- The moving plate of a spring-applied brake: springs push it on the disc, a magnet pulls it off.
- Datum: the disc's lining, 60 to 87 mm across, which it touches when the brake is closed.
- Travel: 0.2 mm new, 0.3 mm worn, along the axis. It must not turn.
- Magnet: ring poles of 55 to 64 mm and 86 to 104 mm, their outer face 3.5 mm from the datum.
- Six springs, 5.5 mm across, push with 57 N each on a 96 mm circle at 0, 60, 120 degrees and so on.
- Three fixed round sleeves, 7 mm across, on the same circle at 30, 150 and 270 degrees.
- A 49.8 mm shaft turns in the middle.
- Friction on this face: up to 5 N m. Dry.
- Yearly need: 2,500.

It is a flux path first, so it is mild steel, S235, and spans both poles: 104 mm outside, 55 mm inside. That bore also clears the shaft by 2.6 mm.

The thickness follows from the gap: 3.5 mm less 0.2 of travel gives 3.3 mm. The flux turns outward through π x 64 x 3.3 = 663 mm² of steel, against 841 mm² of inner pole, so the plate is not a severe neck.

Three notches, 7.3 mm wide and open to the rim, run on the sleeves. They leave 0.15 mm at each side, free enough to slide and close enough to stop rotation. The sleeves' share is small: 5/0.048/3 = 35 N each. The springs press on solid plate between the notches.

The profile is laser-cut and zinc plated. Both faces are then ground to bare steel, because their distance sets the air gap, and because soft zinc would smear into the dry lining.

CAD program (CadQuery, mm):

```python
"""Armature."""

import cadquery as cq

brake_d, brake_pcd, brake_screws, brake_clock = 104, 96, 3, 30
armature_t, armature_bore_d, armature_notch_w = 3.3, 55, 7.3


def open_pockets(width, depth, reach=12):
    """Notches round the brake's sleeves, open outward."""
    return (
        cq.Workplane("XY")
        .polarArray(brake_pcd / 2 + reach / 2, brake_clock, 360, brake_screws)
        .slot2D(reach + width, width)
        .extrude(depth)
    )


armature = (
    cq.Workplane("XY")
    .circle(brake_d / 2)
    .circle(armature_bore_d / 2)
    .extrude(armature_t)
    .cut(open_pockets(armature_notch_w, armature_t))
)

result = armature
```
